This is the end of a robot's single-channel probe: disposable tips are pushed onto it, seal, and are later pulled off.

Requirements:

- It fits tips with mouths from 5 to 5.4 mm, and all of them must seal on it.
- It stays for good on the end of a stainless tube of 4 mm outside and 2.5 inside. Its own lower end lies 12 below the tube's end.
- Tips are pressed on with up to 45 N.
- For removal, the nozzle rises through a slot 6.2 wide, which holds back the tip's collar.
- Tips arrive up to a few tenths off centre.
- It conducts: a sensing signal passes from the tube to a conductive tip.
- Water-based buffers, and alcohol for cleaning.
- One per machine, 150 machines a year.

One nozzle for a range of mouths means a taper. It widens from 4.5 to 5.5 mm over 11 mm, so a 5.0 mouth seats about 6 mm up and a 5.4 mouth about 10 mm up. Both end on the cone. A small chamfer narrows the front to 4.1 and catches tips that are off centre.

The straight part above stays at 5.5 and passes the 6.2 slot with 0.35 a side. A 2.2 bore runs up the middle.

The tube is glued into a socket 4.05 wide and 6 deep. Its end stands on the socket's floor, metal on metal, for the signal and for the 45 N. The glue area of 75 mm² sees 0.6 MPa when a tip is pulled off. Two shallow grooves run round the upper part. It is turned from 316 bar, with the socket drilled in a second chucking.

The model, in build123d:

```python
"""Probe nozzle."""

from types import SimpleNamespace as Size
from build123d import *

SHEET = 1.5  # thickness and inside bend radius of all covers
NOZZLE = Size(top=5.5, end=4.5, l=11, bore=2.2)  # taper for 200 microlitre tips with mouths of 5 to 5.4
PROBE_BLOCK = Size(x=(0, 33), y=(-134, -102), z=(274, 336), pocket=((3, 30), (283, 317), 5), rebate=(326, 5), r=3, recess=(-122, 295, 10, 1), key_play=0.02)
STRAP = Size(x=(-21, 33), y=(-123, -107), z=(PROBE_BLOCK.z[1], PROBE_BLOCK.z[1] + SHEET), r=3, screw=28.5, terminal=-17)
UNION = Size(af=11, h=17, thread=8, l=18, relief=(6.3, 2.5), socket=12, braze=0.05, bore=1.6, chamfer=0.8)  # the tube is brazed into its stud
PROBE_TUBE = Size(z=(197, STRAP.z[1] - UNION.l + UNION.socket), d=4, wall=0.75, play=0.1)
PROBE_NOZZLE = Size(z=(185, 203), d=NOZZLE.top, socket=6, glue=0.05, chamfer=0.3, grooves=(13, 16), groove=(5, 1))
ON_END = (Align.CENTER, Align.CENTER, Align.MIN)


def length(span):
    return span[1] - span[0]


def about(centre, width):
    return centre - width / 2, centre + width / 2


def turned(outline):
    """Revolves an outline of (radius, height) about the piece's z axis."""
    with BuildSketch(Plane.XZ) as section:
        with BuildLine():
            Polyline(*outline, close=True)
        make_face()
    revolve(section.sketch, Axis.Z)


def round_step(d, z, mode=Mode.ADD):
    with Locations((0, 0, min(z))):
        Cylinder(d / 2, abs(length(z)), align=ON_END, mode=mode)


def ring(bore, d, z):
    with BuildPart() as part:
        round_step(d, z)
        round_step(bore, z, Mode.SUBTRACT)
    return part.part


def nozzle_taper():
    return [(NOZZLE.bore / 2, 0), (NOZZLE.end / 2 - 0.2, 0), (NOZZLE.end / 2, 0.4), (NOZZLE.top / 2, NOZZLE.l)]


s, top, socket = PROBE_NOZZLE, length(PROBE_NOZZLE.z), (PROBE_TUBE.d + PROBE_NOZZLE.glue) / 2
with BuildPart() as nozzle:
    turned([*nozzle_taper(), (s.d / 2, top), (socket + s.chamfer, top), (socket, top - s.chamfer), (socket, top - s.socket), (NOZZLE.bore / 2, top - s.socket)])
    for z in s.grooves:
        add(ring(s.groove[0], s.d, about(z, s.groove[1])), mode=Mode.SUBTRACT)

result = nozzle.part
```
